Four of these parts tie the chin straps of a bicycle helmet to its foam liner, so 240,000 are needed a year. Webbing of 15 × 1.2 mm is looped through each one and sewn; in the worst case, a strap drop test, it pulls with 570 N downward, leaning up to 38° toward the head. The part is moulded into the foam, which is steamed at about 110 °C and crushes at 0.8 MPa. Measured from the helmet's rim, the outer shell's edge lies 10 mm up, and the strap must be threaded from outside below that edge. There is room for 50 mm above the rim, 3 mm below it, 60 mm along the wall and 10 mm through it; every millimetre of depth takes crushable foam away from the head.

Foam at 0.8 MPa needs 570 / 0.8 = 713 mm² to carry the pull. A plate 54 mm wide and 6.5 mm deep has only 351 mm², so the load is shared by four rungs, 10 mm apart, with windows for the foam between them. They bear on about 870 mm², enough for 695 N; three would give about 630 mm² and fail.

At the foot, two 4 mm stems carry a rounded beam of 8 × 3.6 mm across a 16.5 mm opening. The slot above it is 2.5 mm high for the 1.2 mm webbing. With the pull leaning 38°, bending at the beam's ends adds up to about 34 + 21 = 55 MPa, which suits nylon with 30 % glass.

Injection moulding with a straight pull makes it, the rungs and windows having 1° of draft. Feeding it under the middle of the beam keeps weld lines out of there.

The part in CadQuery (millimetres):

```python
"""Anchor. The strap is looped round its beam and bar-tacked. x = 0 is the helmet's rim, and x runs down."""

import cadquery as cq

SHELL_EDGE = 10  # height of the shell's lower edge
WEB_SLOT = 16.5
ANCHOR_W, ANCHOR_T, RUNGS, RUNG_T, RUNG_PITCH, STEM, ANCHOR_WALL = 54, 6.5, 4, 2.5, 10, 4, 1.5
BEAM_W = 8
BEAM_T = 3.6
BEAM_SLOT = 2.5
BEAM_X = -SHELL_EDGE + RUNG_T / 2 + BEAM_SLOT + BEAM_W / 2
DRAFT = 1


def drafted_block(length, width, radius, draft):
    """A rounded block, drafted both ways from its middle plane."""
    outline = cq.Sketch().rect(length, width).vertices().fillet(radius)
    return (
        cq.Workplane("XY")
        .placeSketch(outline)
        .extrude(ANCHOR_T / 2, taper=draft)
        .mirror("XY", union=True)
    )


def anchor_body():
    """A lattice whose deep rungs lie across the strap's pull, with windows for the foam to grow through."""
    high, wing, foot = (RUNGS - 1) * RUNG_PITCH + RUNG_T, (ANCHOR_W - WEB_SLOT) / 2 - STEM - RUNG_T, BEAM_X + BEAM_W / 2
    middle = (-SHELL_EDGE - (high - RUNG_T) / 2, 0, 0)
    foot_length = foot + SHELL_EDGE + 1

    web_windows = (
        cq.Workplane("XY", origin=middle)
        .rarray(RUNG_PITCH, 1, RUNGS - 1, 1)
        .eachpoint(drafted_block(RUNG_PITCH - RUNG_T, WEB_SLOT, 1, -DRAFT))
    )
    wing_windows = (
        cq.Workplane("XY", origin=middle)
        .rarray(RUNG_PITCH, WEB_SLOT + 2 * STEM + wing, RUNGS - 1, 2)
        .eachpoint(drafted_block(RUNG_PITCH - RUNG_T, wing, 1, -DRAFT))
    )
    web = cq.Workplane("XY", origin=middle).box(high - RUNG_T, WEB_SLOT + STEM, ANCHOR_WALL)

    return (
        drafted_block(high, ANCHOR_W, RUNG_T + 1, DRAFT)
        .translate(middle)
        .union(
            drafted_block(foot_length, WEB_SLOT + 2 * STEM, 2, DRAFT)
            .translate((foot - foot_length / 2, 0, 0))
        )
        .cut(web_windows)
        .cut(wing_windows)
        .union(web)
    )


strap_slot = drafted_block(2 * BEAM_W, WEB_SLOT, 0.7, -DRAFT).translate(
    (RUNG_T / 2 - SHELL_EDGE + BEAM_W, 0, 0)
)
beam = (
    cq.Workplane("XZ", origin=(BEAM_X - 0.02, 0, 0))
    .slot2D(BEAM_W, BEAM_T)
    .extrude((WEB_SLOT + STEM) / 2, both=True)
)

result = anchor_body().cut(strap_slot).union(beam)
```
